- The socket at the player's end of a cornet. It holds the removable mouthpiece and joins it to the mouthpipe.
- Datum: the open face where the mouthpiece enters, with depth measured inward.
- Mouthpiece shank: taper 1:20 on diameter, 8.6 mm at its small end, which stands at 26 mm depth.
- Mouthpipe: starts at 26 mm depth. It is 9.54 mm outside and 8.6 mm in bore, and stays parallel for 18 mm before it widens.
- A brace foot on the mouthpipe begins at about 50 mm.
- Load: 50 N sideways at the open face.
- Mouthpieces are twisted in and out daily. Saliva and sweat.
- 3,000 a year.

The mouthpiece must wedge in the taper, and air should pass into the pipe without a ledge. Daily twisting and saliva call for something harder than brass, so I turn it from nickel silver.

The taper runs from 9.9 mm at the face to 8.6 mm at 26 mm depth. There the bore steps out to 9.6 mm for the pipe, leaving 0.06 mm for solder. The pipe butts against this step with its own 8.6 mm bore flush to the taper's end.

The part is 44 mm long: 26 mm for the shank and 18 mm over the pipe's whole parallel length. It stops 6 mm short of the brace foot. The 12.5 mm outside leaves 1.45 mm of wall over the pipe. Even at the inner end, 50 N gives at most 50 x 44 / 125 = 18 MPa. Near the mouth the outside is 0.4 mm smaller, and the rim is chamfered.

CAD program (CadQuery, mm):

```python
"""Receiver."""

import cadquery as cq

LEAD_TIP = 9.6
RECEIVER = 44
RECEIVER_D = 12.5
SHANK_TIP, SHANK_DEPTH = 8.6, 26  # cornet mouthpiece shank, taper 1:20

r = RECEIVER_D / 2
receiver = (
    cq.Workplane("XZ")
    .moveTo((SHANK_TIP + SHANK_DEPTH / 20) / 2, 0)
    .lineTo(r - 0.6, 0)
    .lineTo(r - 0.2, 0.4)
    .lineTo(r - 0.2, 9.5)
    .radiusArc((r, 12), -2)
    .lineTo(r, RECEIVER)
    .lineTo(LEAD_TIP / 2, RECEIVER)
    .lineTo(LEAD_TIP / 2, SHANK_DEPTH)
    .lineTo(SHANK_TIP / 2, SHANK_DEPTH)
    .close()
    .revolve(360, (0, 0, 0), (0, 1, 0))
)

result = receiver
```
